The elbow of an underwater arm turns a forearm that stands square to the elbow axis. This sealed corner piece joins the two and holds no drive. z 0 is its mouth toward the forearm tube.

- Tube: 86.9 mm plug with two O-rings, entering to z 12, 99 mm outside. Its end has eight M4 threads on a 72 mm circle, which need 7 mm of screw, and a 3 mm dowel on that circle, midway between two of them, opposite the elbow.
- A straight driver must reach those screws from the far end.
- Elbow hub: axis at z 69; 42 mm bore with two O-rings, mouth 55.5 mm and floor 69 mm from the tube's axis. Eight M5 on a 24 mm circle, from 22.5°, reach 13 mm; two 3 mm pins on a 27 mm circle at 0° (toward the cover) and 135° (counter-clockwise, seen from the elbow) reach 3.5 mm. Cable bore 16 mm.
- Removable cover: seated at z 125, 86.9 mm plug with one O-ring, six M2 on a 93 mm circle.
- Yearly need: 60. Load: 107 N m peak. Surroundings: sea water at 20 bar, dry inside.

Access decides the layout. I run one straight barrel in line with the tube, open at the far end, so that a driver goes directly to the eight M4 screws. The cover then closes the opening.

A 5 mm wall across the barrel, from z 12 to 17, takes the screw heads on one side and the tube on the other. A 12 mm screw leaves 7 mm for the tube's threads. The 60 mm hole in the middle lets the harness through.

The barrel is 99 mm outside and 87 mm inside, so 20 bar gives 2 × 49.5 / 6 = 16.5 MPa in its wall. The side branch is 98.6 mm across, just under the barrel, and the 4 mm blend runs out between them. It ends in a 41.9 mm spigot for the elbow hub, solid round the cable bore to hold the M5 threads.

Crossing axes make it a milled part, from 6061-T6 billet. Hard anodising and paint face the sea.

The model, in CadQuery:

```python
"""Forearm root."""

import math
import cadquery as cq

ELBOW_OFFSET = 136
ELBOW_FRONT = 80.5
SEAM = 0.5  # running gap between two links
SEAL_SLIP = 0.1
BREAK = 0.2
LEAD = 0.6
PITCH = {2: 0.4, 2.5: 0.45, 3: 0.5, 4: 0.7, 5: 0.8, 6: 1, 8: 1.25}
CLEARANCE = {2: 2.4, 2.5: 2.9, 3: 3.4, 4: 4.5, 5: 5.5, 6: 6.6, 8: 9}
DOWEL, DOWEL_PLAY = 3, 0.1
COVER_RIM = 4
COVER_SCREW = 2
COVER_SCREW_LENGTH = 6
COVER_SINK_DEPTH = 2.2
OUTPUT_SCREWS = 8
AIR = 0.5  # between what turns and what stands
PIN_ANGLES = (0, 135)
PIN_PLAY = 0.06

# the medium joint
outside, blend = 99, 4
cover_screws, cover_circle, bore = 6, 93, 87
gland, bearing_width, nut = 13, 13, 5
spigot, spigot_length, passage = 42, 14, 16
pin, pin_foot, pin_circle = 3, 3.5, 27
output_screw, output_length, output_circle = 5, 35, 24
cup_wall, boss, tube_flange = 0.5, 3, 3.5

hub_end = gland + bearing_width + nut
boss_seat = hub_end + AIR + cup_wall - boss
output_head = boss_seat + boss + tube_flange
spigot_end = spigot_length - SEAM

UNDER = 0.4  # a branch as wide as its barrel is this much thinner, so that the blend runs out
front, rear = 69, 60
branch = outside - UNDER
reach = ELBOW_OFFSET - ELBOW_FRONT - SEAM
housing_end = front + rear - COVER_RIM

TUBE_FLANGE = 5
END_FLOOR, END_SCREWS, END_SCREW, END_CIRCLE, END_HOLE = 57, 8, 4, 72, 60
wall_front = front - END_FLOOR
wall_rear = wall_front + TUBE_FLANGE


def round_about(circle, count, phase=0):
    return [
        (circle / 2 * math.cos(a), circle / 2 * math.sin(a))
        for a in (math.radians(phase + 360 * k / count) for k in range(count))
    ]


def branch_face(distance):
    """The plane across the branch at this distance from the barrel's axis."""
    return cq.Workplane(cq.Plane((distance, 0, front), (0, 0, 1), (1, 0, 0)))


def drilled(face, spots, d, depth, core, deep):
    """Cutters for a pattern of holes that enter `face`, with the point that the drill leaves."""
    point = core / 2 / math.tan(math.radians(70))
    cutter = (
        cq.Workplane("XZ")
        .polyline([(0, 0), (d / 2, 0), (d / 2, -depth), (core / 2, -depth), (core / 2, -deep), (0, -deep - point)])
        .close()
        .revolve(360, (0, 0), (0, 1))
        .val()
    )
    return face.pushPoints(spots).eachpoint(lambda spot: cutter.moved(spot), useLocalCoordinates=True)


def tapped(face, spots, d, engaged):
    """Tapped holes: the thread goes two pitches past the screw's tip."""
    pitch = PITCH[d]
    depth = round(engaged + 2 * pitch, 1)
    return drilled(face, spots, d, depth, round(d - pitch, 2), depth + 2 * pitch)


def reamed(face, spots, d, depth):
    return drilled(face, spots, d, depth, round(d - (0.1 if d <= 3 else 0.2), 1), depth + 1)


# The outside of the T-housing: barrel, branch and the blend between them, with broken rims
barrel = (
    cq.Workplane("XY")
    .circle(outside / 2)
    .extrude(housing_end)
    .rotate((0, 0, 0), (0, 0, 1), 180)  # the seam lies away from the branch
)
body = barrel.union(branch_face(0).circle(branch / 2).extrude(reach))
body = body.edges("not (%LINE or %CIRCLE)").fillet(blend)
body = body.faces("|Z or |X").edges().chamfer(BREAK)

# The spigot that enters the next joint
nose = (
    branch_face(reach)
    .circle((spigot - SEAL_SLIP) / 2)
    .extrude(spigot_length)
    .faces(">X")
    .edges()
    .chamfer(LEAD)
)
body = body.union(nose)

# The barrel's bore, from its mouth past the wall to the cover
cavity = (
    cq.Workplane("XZ")
    .polyline([
        (0, 0),
        (bore / 2 + 0.4, 0),
        (bore / 2, 1),
        (bore / 2, wall_front),
        (END_HOLE / 2, wall_front),
        (END_HOLE / 2, wall_rear),
        (bore / 2, wall_rear),
        (bore / 2, housing_end - 1),
        (bore / 2 + 0.4, housing_end),
        (0, housing_end),
    ])
    .close()
    .revolve(360, (0, 0), (0, 1))
)
cable_way = branch_face(0).circle(passage / 2).extrude(reach + spigot_length)
body = body.cut(cavity).cut(cable_way)

# Cover screws
cover_face = cq.Workplane("XY", origin=(0, 0, housing_end))
body = body.cut(
    tapped(
        cover_face,
        round_about(cover_circle, cover_screws),
        COVER_SCREW,
        COVER_SCREW_LENGTH - COVER_RIM + COVER_SINK_DEPTH,
    )
)

# The wall that the tube's screws and dowel pass through
wall = cq.Workplane("XY", origin=(0, 0, wall_front))
body = body.cut(
    wall.pushPoints(round_about(END_CIRCLE, END_SCREWS, 180 / END_SCREWS))
    .circle(CLEARANCE[END_SCREW] / 2)
    .extrude(TUBE_FLANGE)
)
body = body.cut(
    wall.pushPoints([(-END_CIRCLE / 2, 0)])
    .circle((DOWEL + DOWEL_PLAY) / 2)
    .extrude(TUBE_FLANGE)
)

# Output screws and pins in the spigot's end
end = branch_face(reach + spigot_length)
body = body.cut(
    tapped(
        end,
        round_about(output_circle, OUTPUT_SCREWS, 180 / OUTPUT_SCREWS),
        output_screw,
        output_length - output_head + spigot_end,
    )
)
body = body.cut(
    reamed(
        end,
        [round_about(pin_circle, 1, angle)[0] for angle in PIN_ANGLES],
        pin + PIN_PLAY,
        pin_foot + AIR,
    )
)

result = body
```
